Joins a drone's leaning leg tube to the flat underside of its body. Datum: the point where the tube's axis meets that underside.
- The tube is 25 mm outside, leans 20° sideways from upright, and its end rests 14 from the datum along the axis.
- The body has two M6 screws from above, square to the plate, 23 fore and 23 aft of the datum. Only their heads can be reached.
- The tube has a hole for an M4 locating screw on one fore-and-aft side, 28 from the datum along the axis.
- A hard landing presses 4.8 kN along the tube, or pushes it with 1.7 kN across, in the plane of the lean.
- The tube must be replaceable in the field with a hexagon key, and have no play when fitted.
- Outdoors. 480 a year.

A one-piece socket of milled 6061 turns the 20° into a machined face, so body plate and tube both stay straight and cheap.

The tube enters a bore of 25.2, 34 deep, in a neck 33 across. A saw slit of 1.6 opens the neck on one side, and an M5 screw through an ear pinches it shut. An M4 thread takes the locating screw, so the tube doesn't hang by friction alone.

The foot is 60 × 34, its length running fore and aft to hold both M6 threads. They are tapped in the foot square to its slanted face, because nobody can reach a nut there. At worst the push of 1.7 kN acts at the bore's mouth, 48 mm from the plate: 82 N·m over the foot's half width of 17 is 4.8 kN, or 2.4 kN a screw, which an M6 bears easily.

Neck and foot are milled upright, the face tilted in soft jaws, the pinch lying down. Inside corners are 6.5, for a stout cutter.

The slit takes a saw of 100. To cut as deep, the centre of a 63 saw could stop at most 14 mm beyond the ear's end, and its flanges of 32 need 16, so they would strike the ear. The centre of the 100 saw stops 26 mm beyond it, which clears flanges of 40 by 6 mm, and the slit reaches the bore's floor.

The model, in build123d:

```python
"""Leg socket."""

from functools import cache
from build123d import *

LEG_D = 25
CLAMP_PLAY = 0.2  # the bores of pinch clamps are so much over their drawn and anodised tube
CLEAR = {3: 3.4, 4: 4.5, 5: 5.5, 6: 6.6}  # clearance holes
LEAD, BLEND = 0.5, 6.5  # lead-in of bores, radius of milled inside corners
SLIT, SAW_D = 1.6, 100  # slit of the pinch clamps, and the saw that leaves its run-out
PINCH_SPOT = 10
STRUT_LEAN = 20
TEE_D = 33
TEE_BOLT = 14  # from the floor of a socket to the screw that pins its tube
FOOT_W, FOOT_L, FOOT_CORNER, FOOT_SCREW, FOOT_SEAT, FOOT_END = 34, 60, 10, 23, 14, 48  # leg socket
FOOT_EAR, FOOT_EAR_W, FOOT_PINCH = 30, 16, (24, 40)
HIGH = (Align.CENTER, Align.CENTER, Align.MAX)


def facing(origin, normal):
    return Plane(origin, z_dir=normal)


def bore(place, d, depth, lead=0):
    """A flat-bottomed hole that runs in from a face, with its lead-in; at one place, or at each of a list."""
    with Locations(place):
        Cylinder(d / 2, depth, align=HIGH, mode=Mode.SUBTRACT)
        if lead:
            Cone(d / 2, d / 2 + lead, lead, align=HIGH, mode=Mode.SUBTRACT)


LEG_BORE = LEG_D + CLAMP_PLAY
FOOT_TOP = Rot(0, -STRUT_LEAN + 180, 0)  # the face that bears on the bottom plate
FOOT_SAW = (56, 39)  # where the saw's centre stops: its flanges pass clear of the ear


def foot_section(neck):
    """Of the leg socket's neck or of its foot, each with the ear."""
    with BuildSketch(mode=Mode.PRIVATE) as section:
        if neck:
            Circle(TEE_D / 2)
        else:
            RectangleRounded(FOOT_W, FOOT_L, FOOT_CORNER)
        Rectangle(FOOT_EAR, FOOT_EAR_W, align=(Align.MIN, Align.CENTER))
        fillet(section.vertices().filter_by(lambda v: 1 < abs(v.Y) < FOOT_EAR_W and v.X < FOOT_EAR), BLEND)
        fillet(section.vertices().group_by(Axis.X)[-1], 2)
    return Plane.XY.offset(FOOT_SEAT) * section.sketch


@cache
def make_leg_socket():
    """The strut comes in along z, from above as drawn."""
    with BuildPart() as socket:
        extrude(foot_section(False), -2 * FOOT_SEAT)
        extrude(foot_section(True), FOOT_END - FOOT_SEAT)
        split(bisect_by=Plane(FOOT_TOP), keep=Keep.BOTTOM)
        bore(Pos(0, 0, FOOT_END), LEG_BORE, FOOT_END - FOOT_SEAT, LEAD)
        bore(facing((0, -TEE_D / 2, FOOT_SEAT + TEE_BOLT), (0, -1, 0)), 4, TEE_D / 2)
        with BuildSketch(Plane.XZ):
            with Locations((FOOT_SAW[0], FOOT_SAW[1] + FOOT_END)):
                SlotCenterToCenter(2 * FOOT_END, SAW_D, rotation=90)
        extrude(amount=SLIT / 2, both=True, mode=Mode.SUBTRACT)
        ear = facing((FOOT_PINCH[0], -FOOT_EAR_W / 2, FOOT_PINCH[1]), (0, -1, 0))
        bore(ear.offset(10), PINCH_SPOT, 10)
        bore(ear, CLEAR[5], FOOT_EAR_W / 2)
        bore(ear, 5, 2 * FOOT_EAR_W)
        for y in (-FOOT_SCREW, FOOT_SCREW):
            bore(FOOT_TOP * Pos(0, y, 0), 6, 2 * FOOT_SEAT)
    return socket.part


result = make_leg_socket()
```
